- The stiff front of a robot's arc welding torch. It carries 350 A, shielding gas and the welding wire to the nozzle.
- Datum: centre of the rear end, axis pointing forward.
- The first 30 mm sit in a brass plug with a bore of 15.98 mm, through which the current enters.
- The front end lies 360 mm forward and 30 mm to one side, and points 30° toward that side.
- A gas diffuser screws into the front end: M12 stem 14 mm long, shoulder 16 mm across.
- The wire runs in a 3.6 mm steel liner, with the gas round it.
- An insulating sleeve of 16 mm bore is pushed over the neck, round any bend.
- Heat and spatter from the arc; light knocks, as a shock sensor gives way behind it.
- 80 a year.

One copper tube can be conductor, gas pipe and support at once. I take 15.875 mm outside with a 2.8 mm wall. Its section is π × 13.1 × 2.8 = 115 mm², so 350 A makes 3.0 A/mm², and the 0.37 m of tube gives off only about 7 W.

The wall also suits the front end. The bore is 10.28 mm, right for tapping M12 without drilling. The thread is 15 mm deep for the 14 mm stem and leaves 1.9 mm of wall outside it, at 4.1 A/mm².

The tube runs straight for 285 mm, turns 30° on a 90 mm radius, and ends in a 35 mm straight for the thread. That radius is 5.7 diameters. With so thick a wall the bend stays round, so the liner feeds freely and the sleeve slides over.

CAD program (FreeCAD, mm):

```python
"""Torch neck."""

import FreeCAD as App
import Part
from FreeCAD import Vector

NECK_D = 15.875
NECK_WALL = 2.8
NECK_STRAIGHT = 285
NECK_R = 90
NECK_BEND = 30
NECK_TAIL = 35
NECK_THREAD = (12, 15)


def disc(d, centre=Vector(0, 0, 0)):
    return Part.Face(Part.Wire(Part.makeCircle(d / 2, centre)))


def neck_end():
    """The frame at the tip of the neck, which starts up z and bends toward -y."""
    bend = App.Placement(Vector(0, -NECK_R, NECK_STRAIGHT), App.Rotation(Vector(1, 0, 0), NECK_BEND))
    return bend * App.Placement(Vector(0, NECK_R, NECK_TAIL), App.Rotation())


def end_rod(d, length):
    """A rod that runs back into the neck from its tip."""
    rod = Part.makeCylinder(d / 2, length, Vector(0, 0, -length))
    return rod.transformed(neck_end().toMatrix())


def neck_rod(d):
    """A solid rod along the whole neck."""
    straight = Part.makeCylinder(d / 2, NECK_STRAIGHT)
    bend = disc(d, Vector(0, 0, NECK_STRAIGHT)).revolve(
        Vector(0, -NECK_R, NECK_STRAIGHT), Vector(1, 0, 0), NECK_BEND
    )
    return straight.fuse(bend).fuse(end_rod(d, NECK_TAIL)).removeSplitter()


neck = neck_rod(NECK_D).cut(neck_rod(NECK_D - 2 * NECK_WALL))
neck = neck.cut(end_rod(*NECK_THREAD)).removeSplitter()

result = neck
Part.show(result)
```
